Six of these are the terminals of a small 575 V motor; each joins a winding lead to the supply or to a link. Yearly need: 180,000.

Measured from the face on which the lead's lug lies:
- Above it: a 0.8 mm lug, a 3.2 mm nut, up to three 0.8 mm links or washers, a 0.8 mm washer, a 0.9 mm lock washer and another 3.2 mm nut. All are M4.
- Below it: an insulating board moulded round the part, its top 0.5 mm down. The board's earthed underside is 14.5 mm down; keep at least 3 mm of plastic there.
- Neighbouring terminals are 16 mm away.

Nuts are tightened to 1.2 N m, and the part may neither turn nor pull out. Current is under 1 A. The air is warm and at times damp.

Turning is the main risk, so the buried end is a hexagon, 8 mm across flats and 2.5 mm high. If half of each flat bears, 1.2 N m gives about 30 MPa on the plastic, which a moulded thermoset carries. The hexagon is also wider than the 6.5 mm body above it, so the stud cannot pull out.

The body is 11 mm long and leaves 3.5 mm of plastic below. Its top is the shoulder for the lug, so nut, lug and stud clamp metal to metal and the plastic carries no clamping force there.

The full stack adds up to 11.3 mm. The threaded end is 13 mm long, so the last nut is fully engaged.

Brass C260 conducts, resists damp and forms cold. One blow extrudes the shank, a second forms the hexagon, and the M4 thread is rolled, with a plain 3.55 mm neck at the shoulder. No metal is cut away, which matters at 180,000 a year.

The part in FreeCAD (millimetres):

```python
"""Stud. z = 0 is the shoulder that the lead's lug bears on; the hexagon lies buried in the board."""

import math

import FreeCAD as App
import Part
from FreeCAD import Vector

STUD_AF, STUD_HEAD_H, STUD_BODY_D, STUD_BODY_L, STUD_THREAD_L = 8, 2.5, 6.5, 11, 13
STUD_BLANK_D = 3.55
STUD_NECK = 0.8


def hexagon(across_flats, z):
    """A hexagonal face at height z, with a corner on +x."""
    radius = across_flats / 2 / math.cos(math.pi / 6)
    points = [Vector(radius * math.cos(math.radians(a)), radius * math.sin(math.radians(a)), z)
              for a in range(0, 360, 60)]
    return Part.Face(Part.makePolygon(points + points[:1]))


body = Part.makeCylinder(STUD_BODY_D / 2, STUD_BODY_L, Vector(0, 0, -STUD_BODY_L))
neck = Part.makeCylinder(STUD_BLANK_D / 2, STUD_NECK)
thread = Part.makeCylinder(2, STUD_THREAD_L - STUD_NECK, Vector(0, 0, STUD_NECK))
head = hexagon(STUD_AF, -STUD_BODY_L).extrude(Vector(0, 0, STUD_HEAD_H))

stud = body.multiFuse([neck, thread, head]).removeSplitter()

result = stud
Part.show(result)
```
